- Middle floor of a round robot: electronics stand on it, and the upper body rests on it with up to 450 N.
- Datum: robot's axis, x forward.
- Supported by pillars with M6 threads at (70, ±110) and (-95, ±146).
- Upper body: four columns at (22, ±108) and (-116, ±108), each with a 9.7 mm spigot, screwed from below.
- Skirt: inside radius 235; its ribs reach in to radius 228 above and below this part, which must hold them.
- M4 units: wheel driver, 70 × 140 about (-132, 0); lidar stand at (165, ±46); ring posts at radius 212, every 90 degrees from 45. From below: rubber stops (-48, ±144), skirt brackets (±11, ±208), floor-sensor brackets (185, ±71) and (177, ±90).
- M3 boards: 90 × 130 about (-24, 0) and 60 × 120 about (72, 0).
- Motor plugs need 32 mm of free passage at (-24, ±108), inside a grommet.
- A screwdriver must reach (-200, ±35) below.
- 3,000 a year.

With so many units at one level, threads in the plate itself save loose nuts. 4.76 mm S235 gives M4 nearly seven threads and M3 nine, and a laser cuts the outline and every hole in one setting.

Strength is not critical. Each column brings about 113 N and stands at most 48 mm from a pillar, so the moment is 5.4 N m. A strip 50 mm wide, less the 6.6 mm screw hole, sees about 33 MPa.

The radius of 232 mm lets the edge enter 4 mm between the skirt's ribs, with over 3 mm to the skirt's wall. The column holes are 10 mm: 0.3 mm of play lets the upper body drop in and still places it. The motor plugs get 40 mm holes, which leave 32 mm inside a grommet. Two 30 mm holes, clear of the boards, take the cables at the front, and two of 10 mm pass the screwdriver.

The part in OpenSCAD (millimetres):

```openscad
// Deck.

$fn = 96;

SIDES = [1, -1];

function polar(r, angle) = [r * cos(angle), r * sin(angle)];

// The four corners of a hole pattern.
function grid(dx, dy, centre = [0, 0]) =
    [for (i = SIDES) for (j = SIDES) [centre[0] + i * dx / 2, centre[1] + j * dy / 2]];

function both_sides(points) = [for (p = points) for (side = SIDES) [p[0], side * p[1]]];

PLATE = 4.76;
CLEAR_M6 = 6.6;  // ISO 273 clearance hole
SKIRT_SCREW_X = 11;
DROP_ANGLES = [-24, 24];
DECK_R = 232;
ARM_Y = 144;
TAIL_X = -48;
PILLARS = both_sides([[70, 110], [-95, 146]]);
TAIL_FEET = both_sides([[-200, 35]]);
SPACERS = both_sides([[22, 108], [-116, 108]]);
SPIGOT_D = 10;
DECK_HOLES = both_sides([[116, 112]]);
MOTOR_HOLES = both_sides([[-24, 108]]);
MOTOR_HOLE = 40;  // the motors' plugs pass
DROP_FEET = both_sides([[198, 10]]);
RING_EAR_R = 212;
RING_EARS = [for (a = [45, 135, 225, 315]) polar(RING_EAR_R, a)];
HANGER_SCREWS = grid(2 * SKIRT_SCREW_X, 416);
LIDAR_X = 165;
LIDAR_FOOT = 46;
DRIVER_X = -132;
DRIVER_PITCH = [70, 140];
POWER_X = -24;
POWER_SIZE = [100, 140];
CONTROL_X = 72;
CONTROL_SIZE = [70, 130];

function board_holes(size, x = 0) = grid(size[0] - 10, size[1] - 10, [x, 0]);

// Round holes at points [x, y].
module holes(points, d) {
    for (p = points) translate(p) circle(d = d);
}

module deck() {
    linear_extrude(PLATE) difference() {
        circle(DECK_R, $fn = 360);

        holes(PILLARS, CLEAR_M6);
        holes(SPACERS, SPIGOT_D);
        holes(DECK_HOLES, 30);
        holes(MOTOR_HOLES, MOTOR_HOLE);
        holes(TAIL_FEET, 10);  // for the driver, to the screws of the battery tray

        holes(RING_EARS, 4);
        holes(HANGER_SCREWS, 4);
        holes(grid(DRIVER_PITCH[0], DRIVER_PITCH[1], [DRIVER_X, 0]), 4);
        holes(both_sides([[LIDAR_X, LIDAR_FOOT], [TAIL_X, ARM_Y]]), 4);
        for (a = DROP_ANGLES) rotate(a) holes(DROP_FEET, 4);

        holes(board_holes(POWER_SIZE, POWER_X), 3);
        holes(board_holes(CONTROL_SIZE, CONTROL_X), 3);
    }
}

deck();
```
